- A long hydraulic ram stands beside a forklift's mast. This piece steadies its tube high up, without forcing it out of line.
- Yearly number: 600.
- Datum: y forward from the truck's rear, x out from its centreline, mm.
- Ram: tube 55 across, its axis at x 224.5, y 1190, upright. It may stand a little off after welding.
- It is held by an M8 U-bolt whose legs point outward along x, 31.5 before and behind the ram's axis.
- On the truck's left, a 10 mm cable climbs behind the ram, its axis at y 1146.
- A 4 mm shim fits between tube and guide.
- Mast upright: a flat outer face at x 256, from y 1230 to 1360, free for welding.
- Side force: about 0.2 kN, 2 % of the ram's thrust of 8.5 kN.
- Indoors, painted.

The force is small; what matters is that the ram can be clamped where it happens to stand. A bored collar would pull it sideways and wear its seals.

The guide is a flat bar shape, 157 x 40 x 10, laser-cut from S355. It lies against the upright's outer face with an overlap of 65 mm for the weld, and reaches back past the ram, to 8 mm behind the cable's axis. Its face then lies 4 mm from the tube, the room for the shim, whose gauge takes up error across the truck.

Along the truck, two slots of 13 x 9 do the same: the U-bolt's 8 mm legs can shift by 2.5 mm each way. The slots end 14 mm from the rear edge. With 0.2 kN on an arm of 40 mm the plate hardly bends; 10 mm makes a sound weld and a firm seat for the nuts. All corners have R8.

The part in build123d (millimetres):

```python
"""Ram guide. Welded to a mast upright's outer face; a U-bolt in its slots and a shim hold the ram where it stands by itself.

y is the truck's; x = 0 is the plate's mid-thickness, which stands at x 261 on the truck, and z = 0 its mid-height.
"""

from collections import namedtuple
from build123d import *

SIDES = (1, -1)  # before and behind the ram's axis
PASS = {3: 3.4, 4: 4.5, 5: 5.5, 6: 6.6, 8: 9, 10: 11, 12: 13.5, 16: 17.5, 20: 22}  # ISO 273 medium
HEAVY = 25
MAST_Y = 1295
MAST_TOP = 2975
INNER_TOP = MAST_TOP - HEAVY
MAST_STROKE = 2000
RAM_Y = 1190
FOOT_Z = 630
GUIDE_H = 40
HEAD_CABLE_Y = 1146
GUIDE_T = 10
Ram = namedtuple("Ram", "rod tube wall thread collar stroke length")
BASE_H = 60
BASE_SPIGOT = 10
PISTON_L = 40
PISTON_SEAT = 6
PISTON_Z = BASE_H + BASE_SPIGOT
ROD_Z = PISTON_Z + PISTON_L - PISTON_SEAT
SIDE_RAM = Ram(30, 55, 5, 48, 62, MAST_STROKE, INNER_TOP - FOOT_Z - ROD_Z)
U_BOLT_R = (SIDE_RAM.tube + 8) / 2


def outline(*points, mode=Mode.ADD):
    """Sketches a polygon through (u, v) or (u, v, corner radius)."""
    with BuildSketch() as shape:
        Polygon(*[p[:2] for p in points], align=None)
        for p in points:
            if len(p) > 2:
                fillet(shape.vertices().sort_by_distance((*p[:2], 0))[0], p[2])
    add(shape.sketch, mode=mode)


def lengthwise(t):
    """The sketch plane (y, z) of a plate that is t thick about x = 0."""
    return Plane.YZ.offset(-t / 2)


with BuildPart() as guide:
    with BuildSketch(lengthwise(GUIDE_T)):
        outline((HEAD_CABLE_Y - 8, -GUIDE_H / 2, 8), (MAST_Y, -GUIDE_H / 2, 8), (MAST_Y, GUIDE_H / 2, 8), (HEAD_CABLE_Y - 8, GUIDE_H / 2, 8))
        with Locations(*[(RAM_Y + s * U_BOLT_R, 0) for s in SIDES]):
            SlotOverall(PASS[8] + 4, PASS[8], mode=Mode.SUBTRACT)
    extrude(amount=GUIDE_T)

result = guide.part
```
